- A small linear actuator tilts a spray nozzle by pushing on this pin.
- The pin stands between two sheet cheeks, 2 mm thick, with their inner faces 37.5 mm apart. It should also hold them at that distance.
- Fixing: one M4 x 10 button screw through each cheek's 4.5 mm hole.
- The actuator's eye has an 8 mm bore and is 12 mm wide. It swings on the pin through about 55 degrees.
- Push and pull: 100 N in use, 150 N when stalled.
- Wet with crop spray all season, never greased.
- 240 a year.

The eye sets the diameter: 7.95 mm, ground, so that it turns in the 8 mm bore without rattling. The length is the gap itself, 37.5 mm, so the two screws pull the cheeks against the pin's ends and the pin is their spacer too.

Strength isn't the issue. Stalled, the actuator bends it with 150 / 4 × (37.5 − 6) = 1.2 N m, about 24 MPa. Corrosion is, since a rusted pin would seize in the eye. I therefore turn it from 303 stainless, which also cuts cleanly.

Each end has an M4 thread 10 mm deep; the screw uses 8 of it. With drill points the holes go 13 mm in, so 11 mm in the middle stays solid, nearly the whole width under the eye. The ends' edges are broken by 0.5 mm.

The model, in CadQuery:

```python
"""Crank pin."""

from math import radians, tan
import cadquery as cq

PITCH = {3: 0.5, 4: 0.7, 5: 0.8, 6: 1, 8: 1.25, 10: 1.5, 12: 1.75}
SPRAY_ARM_T = 2
ARM_PIN_D = 8
CRADLE_HALF = 20.75


def tapped_hole(d, length):
    """Profile (radius, depth) of a blind tapped hole: the thread, three pitches of tap drill below it, and the drill's point."""
    core, deep = round(d - PITCH[d] + 0.01, 1) / 2, length + 3 * PITCH[d]
    return [(0, 0), (d / 2, 0), (d / 2, length), (core, length), (core, deep), (0, deep + core * tan(radians(31)))]


CRANK_PIN_L = 2 * (CRADLE_HALF - SPRAY_ARM_T)
ARM_PIN_RUN_D = ARM_PIN_D - 0.05
ARM_PIN_THREAD = 10
d = ARM_PIN_RUN_D
length = CRANK_PIN_L
thread = 4
deep = ARM_PIN_THREAD
edge = 0.5

bar = cq.Workplane("XY").cylinder(length, d / 2).edges("%CIRCLE").chamfer(edge)

tap_end = (
    cq.Workplane("XZ")
    .polyline([(r, length / 2 - depth) for r, depth in tapped_hole(thread, deep)])
    .close()
    .revolve(360, (0, 0, 0), (0, 1, 0))
)

result = bar.cut(tap_end).cut(tap_end.mirror("XY"))
```
